In a spring-applied holding brake, this plate is pushed against a friction disc by springs and pulled off it by an electromagnet.

- The magnet's face has an inner pole from 11 to 25 mm diameter and an outer pole from 40.5 to 52.5 mm. It must pull 200 N across a 0.2 mm gap, which is also the travel.
- Six springs, 3.7 mm across, push with 115 N in all at 23.2 mm radius, at 0, 60, 120 degrees and so on.
- The disc rubs on the other side, from 34 to 40.4 mm diameter.
- Three fixed round posts of 5.2 mm stand at 23.2 mm radius, at 90, 210 and 330 degrees. They must stop the plate from turning under 0.96 N m while it slides.
- A 13.2 mm hub turns through the middle.
- The surrounding cover is 53.2 mm inside. Thickness may be up to 4 mm.
- Dry, with friction dust; 20,000 a year.

The plate is part of the magnet's circuit, so it is soft DC01 steel. Pulling 200 N takes about 0.34 mWb. At the inner pole's edge this flux crosses π x 25 x 2.8 = 220 mm², or 1.5 T, where this steel begins to saturate. That settles 2.8 mm; a thinner plate would begin to choke the pull.

It is blanked, then ground on both faces, because its thickness and flatness enter a 0.2 mm gap. Zinc keeps rust off.

The 52 mm outside covers nearly all of the outer pole and the springs. A 14 mm bore gives the hub 0.4 mm all round. Three open notches, 5.3 mm wide, slide on the posts with 0.1 mm of play, and the posts take 41 N between them. The notches end at 20.25 mm radius, just outside the disc's 20.2 mm, so the rubbing face stays whole. Their mouths are rounded by 1.5 mm.

CAD program (build123d, mm):

```python
"""Brake armature."""

import math
from build123d import *

BRAKE_R, SPACER_ANGLE = 23.2, 90  # circle of spacers and springs
ARMATURE_D, ARMATURE_T, ARMATURE_BORE = 52, 2.8, 14
NOTCH_PLAY, NOTCH_RELIEF, NOTCH_R = 0.1, 0.3, 1.5
SPACER_D = 5.2


def armature_outline():
    """Three notches slide on the spacers, which take the armature's torque."""
    width = SPACER_D + NOTCH_PLAY
    with BuildSketch() as face:
        Circle(ARMATURE_D / 2)
        with PolarLocations(BRAKE_R - NOTCH_RELIEF + width, 3, SPACER_ANGLE):
            SlotCenterToCenter(2 * width, width, mode=Mode.SUBTRACT)
        fillet([v for v in face.vertices() if math.hypot(v.X, v.Y) > ARMATURE_D / 2 - 0.01 and abs(v.Y) > 0.01], NOTCH_R)
    return face.sketch


with BuildPart() as armature:
    with BuildSketch():
        add(armature_outline())
        Circle(ARMATURE_BORE / 2, mode=Mode.SUBTRACT)
    extrude(amount=ARMATURE_T)

result = armature.part
```
